At the front of a dental handpiece's neck, this gear drives an equal one on the bur's tube at a right angle, 1:1, with 2 N cm and up to 40,000 rpm. From the crossing of the two axes, its shaft has a shoulder at 5.0 mm and a ground seat, 3.012 mm across, that reaches to 2.75 mm; the bur's tube, 3.4 mm across, turns on the crossing axis, the neck's bore is 5.6 mm, the underside of the bur's upper bearing lies 2.7 mm from the shaft's axis, and the shaft can move 0.03 mm either way, until this gear's back or that of the gear at its other end meets a bronze bush. We make 4,000 handpieces a year with nothing smaller than a 1 mm cutter and no means to finish hardened bores under 3 mm. Oil and steam at 135 °C are its surroundings.

A right angle at 1:1 means 45° pitch cones with both apexes at the crossing. The bur's tube occupies that point, so the teeth are cut off 1.9 mm short of it. That leaves 0.2 mm to the tube, and 0.17 mm at the end of the shaft's play.

The neck's bore and the bur's upper bearing hold the gear to 5.2 mm, which clears them by 0.2 and 0.1 mm. At the teeth's inner end, 1.8 mm from the axis, seven teeth have a pitch of 1.62 mm: a 1 mm cutter leaves about 0.6 mm of tooth, where nine would leave about 0.25 mm. The teeth are 0.85 mm high, with a 3.6 mm recess of the same depth inside them.

The gear is stainless 420, turned, milled along involute flanks, hardened, and ground in its 3 mm bore to press onto the seat by 0.012 mm. The shoulder sets the mesh's depth, and the 4.7 mm hub at the gear's back runs against the bush.

The wide gaps cost overlap. The contact ratio is estimated at 0.96, so the tips carry part of the load, and their life has to be tested.

CAD program (FreeCAD, mm):

```python
"""Shaft gear. A mitre gear with its tooth tips at z = 0 and its apex HEAD_TIP above them."""

from math import acos, asin, atan2, cos, radians, sin

import FreeCAD as App
import Part
from FreeCAD import Vector

EDGE = 0.1
TEETH = 7
BACKLASH = 5  # degrees
MITRE_CONE, MITRE_PRESSURE_ANGLE = 45, 17.5
GEAR_D = 5.2
GEAR_L = 3.1
GEAR_BORE = 3
GEAR_RECESS_D = 3.6
GAP_W = 1
TOOTH_H = 0.85
HUB_D, HUB_L = 4.7, 0.3
HEAD_TIP = 1.9  # from the tooth tips to the crossing of the axes in the head, where the apexes of both gears meet

SHAFT_GEAR = [(HUB_D / 2, -GEAR_L), (HUB_D / 2, HUB_L - GEAR_L), (GEAR_D / 2, HUB_L - GEAR_L), (GEAR_D / 2, 0)]


def flank(roll, cone, pressure_angle):
    """The way from a gear's apex to the spherical involute that bounds the gap on +x. roll is 0 on the base cone."""
    base = asin(sin(radians(cone)) * cos(radians(pressure_angle)))

    def unwound(angle):
        return angle / sin(base) - atan2(sin(angle), cos(angle) * sin(base))

    at_pitch = acos(cos(radians(cone)) / cos(base))
    turn = radians(90 / TEETH + BACKLASH / 4) + unwound(radians(roll)) - unwound(at_pitch)
    off_axis = acos(cos(radians(roll)) * cos(base))
    return sin(off_axis) * cos(turn), sin(off_axis) * sin(turn), -cos(off_axis)


def mitre_flank(roll):
    """A point of a mitre gear's flank, in the plane 1 below its apex."""
    x, y, z = flank(roll, MITRE_CONE, MITRE_PRESSURE_ANGLE)
    return x / -z, y / -z


def make_gear_blank(outline, recess):
    bottom, top = outline[0][1], outline[-1][1]
    profile = [
        (GEAR_BORE / 2, bottom + EDGE),
        (GEAR_BORE / 2 + EDGE, bottom),
        *outline,
        (GEAR_RECESS_D / 2, top),
        (GEAR_RECESS_D / 2, -recess),
        (GEAR_BORE / 2, -recess),
    ]
    points = [Vector(x, 0, z) for x, z in profile]
    face = Part.Face(Part.makePolygon(points + points[:1]))
    return face.revolve(Vector(0, 0, 0), Vector(0, 0, 1), 360)


def make_spline(points):
    curve = Part.BSplineCurve()
    curve.interpolate(points)
    return curve.toShape()


def gap_outline(depth):
    """Outline of the gap between two teeth, at a depth below the tooth tips."""
    scale = HEAD_TIP + depth
    side = [Vector(x * scale, y * scale, -depth) for x, y in map(mitre_flank, range(0, 46, 5))]
    other_side = [Vector(p.x, -p.y, p.z) for p in reversed(side)]
    centre = Vector(0, 0, -depth)
    return Part.Wire([
        Part.makeLine(centre, side[0]),
        make_spline(side),
        Part.makeLine(side[-1], other_side[0]),
        make_spline(other_side),
        Part.makeLine(other_side[-1], centre),
    ])


gap = Part.makeLoft([gap_outline(depth) for depth in (0, TOOTH_H)], True, True)
slot = Part.makeBox(GEAR_D, GAP_W, TOOTH_H, Vector(0, -GAP_W / 2, -TOOTH_H))

gear = make_gear_blank(SHAFT_GEAR, TOOTH_H)
for i in range(TEETH):
    for tool in (slot, gap):
        gear = gear.cut(tool.rotated(Vector(0, 0, 0), Vector(0, 0, 1), i * 360 / TEETH))

result = gear.removeSplitter()
Part.show(result)
```
